We need the stand that carries a small test platform above an optical breadboard. Take the board as z = 0 and the test finger's axis as x = 0, y = 0.

The platform's underside is at z = 39.5. It is 40 mm wide and runs from x = -52 to 19. Two M5 screws come down through it at x = -24.5, y = ±11, and reach 6.5 mm into your part. One M6 bolt at x = -42 holds you to the board. Its key comes from above, through a 6.6 mm hole in the platform.

From x = -11.5 forward, a plate and its screw heads take up 4 mm under the platform. An air tube, 4 mm across, drops at x = 0 and leans 20° forward, so stay behind it. Someone may push the finger's mount with 100 N, upward at x = 0. The whole rig is posted and may weigh 250 g, of which you can have about 110. Ten a year.

The load lifts at x = 0 and the only anchor is at x = -42, so the piece is a C open to the back. It has a beam under the platform, a leaning leg and a sole, and the M6 bolt goes in through the opening. A hole of 6.6 mm through the beam lets the key down.

I mill it from one block of aluminium 6061-T6. In steel the same shape would weigh nearly three times as much and miss the mass limit. The outline is cut with the block on its side, and inner corners of 8 mm radius suit a stout cutter.

The worst section is the sole at the bolt: 100 N × 42 mm over about 25 × 6 mm gives under 40 MPa, even with its upper edges rounded. The leg leans 23°, which brings the sole forward to x = 6 and still leaves the tube free. The beam is only 6.5 mm thick, but the M5 holes lie above the leg, so they can be threaded 8 mm deep.

CAD program (CadQuery, mm):

```python
"""Bracket. A beam under the platform, a leaning leg and a sole, with the edges of the arch between them rounded.
The origin is on the platform's top, at the finger's axis; the board is at z = -45."""

import math
import cadquery as cq

PLATFORM_Z = 45
STAND_BACK = -52
PLATFORM_T = 5.5
CAP_SCREW_X, CAP_SCREW_Y = -24.5, 11
BRACKET_W, BEAM_T = 32, 6.5
LEG_X, LEG_W, LEG_LEAN = -15.5, 17, 23
LEG_FILLET, ARCH_ROUND = 8, 5
SOLE_FRONT, SOLE_T = 6, 6
BENCH_HOLE_X, BENCH_HOLE_D = -42, 6.6  # for one M6 bolt of a laboratory breadboard; its key passes the platform and the beam
CAP_PITCH, CAP_TAP_DEPTH, CAP_DRILL_DEPTH = 0.8, 8, 9.5
CAP_SCREW = (5, 12, 8.5, 5)
CAP_HOLES = [(CAP_SCREW_X, j * CAP_SCREW_Y) for j in (-1, 1)]


def bracket_corners():
    """The bracket's side outline as (x, z), clockwise from the back of the beam."""
    top, beam, sole, floor = -PLATFORM_T, -PLATFORM_T - BEAM_T, SOLE_T - PLATFORM_Z, -PLATFORM_Z
    front = lambda z: LEG_X + (top - z) * math.tan(math.radians(LEG_LEAN))
    return [(STAND_BACK, top), (LEG_X, top), (front(sole), sole), (SOLE_FRONT, sole), (SOLE_FRONT, floor), (STAND_BACK, floor),
            (STAND_BACK, sole), (front(sole) - LEG_W, sole), (front(beam) - LEG_W, beam), (STAND_BACK, beam)]


corners = bracket_corners()
leg_corners = cq.selectors.BoxSelector(
    (STAND_BACK + 1, -BRACKET_W, corners[6][1] - 1), (SOLE_FRONT - 1, BRACKET_W, corners[9][1] + 1))
arch = cq.selectors.BoxSelector(
    (STAND_BACK - 1, -BRACKET_W, corners[6][1] - 0.1), (corners[7][0] + 1, BRACKET_W, corners[9][1] + 0.1))

bracket = (
    cq.Workplane("XZ")
    .polyline(corners).close()
    .extrude(BRACKET_W / 2, both=True)
    .edges("|Y").edges(leg_corners).fillet(LEG_FILLET)
)
bracket = bracket.faces("|Y").edges(arch).fillet(ARCH_ROUND)
bracket = (
    bracket.faces(">Z").workplane(origin=(0, 0, -PLATFORM_T))
    .pushPoints(CAP_HOLES).hole(CAP_SCREW[0], CAP_TAP_DEPTH)
    .pushPoints(CAP_HOLES).hole(CAP_SCREW[0] - CAP_PITCH, CAP_DRILL_DEPTH)
    .pushPoints([(BENCH_HOLE_X, 0)]).hole(BENCH_HOLE_D)
)

result = bracket
```
